Two rotary valve plugs sit in a hydraulic block and are turned from below by small motors. When a motor is taken off, the plugs must stay in and the oil with them. Design the part that does this, clamped between block and motor mount.

Datum: midway between the plug axes, on the block's flat underside, y forward. Plugs at x = ±11. Each is driven by a 3 mm shaft through a 5.6 mm hub, which bears on your part with up to 50 N. M3 threads in the block at (0, 3.5) and (0, −9.5) belong to the mount's screws, which pass through; the one at (0, −3) is yours, and the mount clears its head. Also passing through: 2 mm dowels at (±15.5, −10) and 1.5 mm stop pins at (6.7, 3) and (−15.3, 3). The free face is 38 mm wide, from y = −14 to 12. 2,500 a year.

A flat plate does this. The shaft holes are 3.6 mm: free round the 3 mm shaft, yet small enough for the 5.6 mm hub to rest on a ring of 14 mm², 3.5 MPa at 50 N.

With the mount off, one M3 screw in the middle holds the plate and each plug pushes 11 mm away from it, 550 N mm. The weakest line runs through the three screw holes, where 10.8 mm of width remain. At 1.52 mm thick that is 550/4.16 = 132 MPa, which 304 stainless carries.

The plate is 38 x 21 mm with 2 mm corners. I laser-cut the outline from sheet and drill the holes in a jig, so that they line up with block and mount. Screw holes are 3.4 mm. Dowel and stop-pin holes are 2.1 mm, so the plate never fights the dowels for position.

The part in CadQuery (millimetres):

```python
"""Plug keeper. z = 0 is its face toward the motor mount; the block's underside is at z = 1.52."""

import math
import cadquery as cq

SIDES = (1, -1)


def sin(degrees):
    return math.sin(math.radians(degrees))


def cos(degrees):
    return math.cos(math.radians(degrees))


def flexed(spot, angle):
    """Where a point lies when it is turned anticlockwise about the origin by that angle."""
    return spot[0] * cos(angle) - spot[1] * sin(angle), spot[0] * sin(angle) + spot[1] * cos(angle)


BLOCK_W = 38
VALVE_X = 11
VALVE_TURN = 110
HOME_PIN_R = 5.2
MOUNT_W = BLOCK_W
MOUNT_ENDS = (-13, 8)
MOUNT_SCREWS = (3.5, -9.5)
DOWELS = [(s * 15.5, -10) for s in SIDES]
DOWEL_D = 2
KEEPER_T, KEEPER_SCREW = 1.52, -3  # a plate keeps the plugs in when the motors are off
HOME_PIN = flexed((0, HOME_PIN_R), VALVE_TURN / 2)
HOME_PIN_HOLES = [(s * VALVE_X + HOME_PIN[0], HOME_PIN[1]) for s in SIDES]

keeper = (
    cq.Workplane("XY")
    .moveTo(0, sum(MOUNT_ENDS) / 2)
    .rect(MOUNT_W, MOUNT_ENDS[1] - MOUNT_ENDS[0])
    .extrude(KEEPER_T)
    .edges("|Z")
    .fillet(2)
)

for spots, d in (
    ([(s * VALVE_X, 0) for s in SIDES], 3.6),
    ([(0, y) for y in (*MOUNT_SCREWS, KEEPER_SCREW)], 3.4),
    ([*DOWELS, *HOME_PIN_HOLES], DOWEL_D + 0.1),
):
    keeper = keeper.cut(cq.Workplane("XY").pushPoints(spots).circle(d / 2).extrude(KEEPER_T))

result = keeper
```
